Each of the robot's two gearmotors needs a mount on the 3 mm acrylic deck. Take the deck's top face and the gearbox's front face as datums. The axle is horizontal, 11.5 mm above the deck. The gearbox is 16 mm round and lies inboard of its face. The face has a 5 mm pilot, 1.5 mm long, and two M2 threads, 4 mm deep, level with the axle and 5 mm to each side of it.

M3 screws come up through the deck directly under the axle, 7.5 and 15 mm inboard of the face, and end 3 mm above the deck. Outboard, the wheel hub's flange starts 3.7 mm from the face, and the motor screws' heads, 1.6 mm high, must fit before it.

Design it for a crash that pushes the axle inboard with 50 N. Indoor use, 1,200 pieces a year.

The crash load decides the sheet. Acting 10.75 mm above the foot's middle, 50 N gives 540 N mm. I choose 1.5 mm mild steel, 16 mm wide, laser-cut, bent once and painted black. At the outer nut hole 11.8 mm of width is left, which makes about 120 MPa against a yield of 235. In 1 mm sheet it would exceed 270.

The upright stands outboard of the gearbox's face. Sheet and screw head take 3.1 mm of the 3.7, so 0.6 mm stays free before the hub. Its top is round about the axle, with a 5.3 mm hole for the pilot and two of 2.4 mm for the motor screws.

The foot reaches 22 mm inboard, under the motor. Its two 4.2 mm holes take pressed-in M3 nuts, since no spanner reaches there. With nuts 1.5 mm high, 0.5 mm is left under the gearbox. The foot's long edges are scalloped.

The part in FreeCAD (millimetres):

```python
"""Motor bracket."""

import math

import FreeCAD as App
import Part
from FreeCAD import Vector

M2_CLEAR = 2.4
AXLE_H = 11.5
MOTOR_FACE_X = 42.5
BRACKET_T, BRACKET_R, BRACKET_W, BRACKET_FOOT, BRACKET_CORNER = 1.5, 1.5, 16, 22, 1.5
BRACKET_SCREWS_X = (27.5, 35)
SCALLOP_X, SCALLOP_R, SCALLOP_DEPTH = (24.5, 32, 38.5), 2.5, 1
CLINCH_SHANK = 4.2
PILOT_CLEAR = 0.3
GEARBOX_SCREW_X = 5
PILOT_D = 5


def disc(center, normal, radius):
    return Part.Face(Part.Wire(Part.Circle(center, normal, radius).toShape()))


def bracket_foot_outline(length):
    """The foot from its inner end, for so long; x = 0 at the gearbox's face."""
    x0, x1 = -BRACKET_FOOT, length - BRACKET_FOOT
    w, r = BRACKET_W / 2, BRACKET_CORNER
    m = r * (1 - math.sqrt(0.5))
    foot = Part.Face(Part.Wire([
        Part.LineSegment(Vector(x0 + r, -w, 0), Vector(x1, -w, 0)).toShape(),
        Part.LineSegment(Vector(x1, -w, 0), Vector(x1, w, 0)).toShape(),
        Part.LineSegment(Vector(x1, w, 0), Vector(x0 + r, w, 0)).toShape(),
        Part.Arc(Vector(x0 + r, w, 0), Vector(x0 + m, w - m, 0), Vector(x0, w - r, 0)).toShape(),
        Part.LineSegment(Vector(x0, w - r, 0), Vector(x0, r - w, 0)).toShape(),
        Part.Arc(Vector(x0, r - w, 0), Vector(x0 + m, m - w, 0), Vector(x0 + r, -w, 0)).toShape(),
    ]))
    up = Vector(0, 0, 1)
    cuts = [disc(Vector(x - MOTOR_FACE_X, s * (w + SCALLOP_R - SCALLOP_DEPTH), 0), up, SCALLOP_R)
            for x in SCALLOP_X for s in (1, -1)]
    cuts += [disc(Vector(x - MOTOR_FACE_X, 0, 0), up, CLINCH_SHANK / 2) for x in BRACKET_SCREWS_X]
    return foot.cut(cuts).Faces[0]


def bracket_upright_outline():
    """The upright above its bend, about the axle."""
    w, z0 = BRACKET_W / 2, BRACKET_T + BRACKET_R
    upright = Part.Face(Part.Wire([
        Part.LineSegment(Vector(0, -w, z0), Vector(0, w, z0)).toShape(),
        Part.LineSegment(Vector(0, w, z0), Vector(0, w, AXLE_H)).toShape(),
        Part.Arc(Vector(0, w, AXLE_H), Vector(0, 0, AXLE_H + w), Vector(0, -w, AXLE_H)).toShape(),
        Part.LineSegment(Vector(0, -w, AXLE_H), Vector(0, -w, z0)).toShape(),
    ]))
    out = Vector(1, 0, 0)
    cuts = [disc(Vector(0, 0, AXLE_H), out, (PILOT_D + PILOT_CLEAR) / 2)]
    cuts += [disc(Vector(0, y, AXLE_H), out, M2_CLEAR / 2) for y in (-GEARBOX_SCREW_X, GEARBOX_SCREW_X)]
    return upright.cut(cuts).Faces[0]


foot = bracket_foot_outline(BRACKET_FOOT - BRACKET_R).extrude(Vector(0, 0, BRACKET_T))

bend_z = BRACKET_T + BRACKET_R
section = Part.Face(Part.makePolygon([
    Vector(0, -BRACKET_W / 2, bend_z),
    Vector(0, BRACKET_W / 2, bend_z),
    Vector(BRACKET_T, BRACKET_W / 2, bend_z),
    Vector(BRACKET_T, -BRACKET_W / 2, bend_z),
    Vector(0, -BRACKET_W / 2, bend_z),
]))
bend = section.revolve(Vector(-BRACKET_R, 0, bend_z), Vector(0, 1, 0), 90)

upright = bracket_upright_outline().extrude(Vector(BRACKET_T, 0, 0))

result = foot.multiFuse([bend, upright]).removeSplitter()
Part.show(result)
```
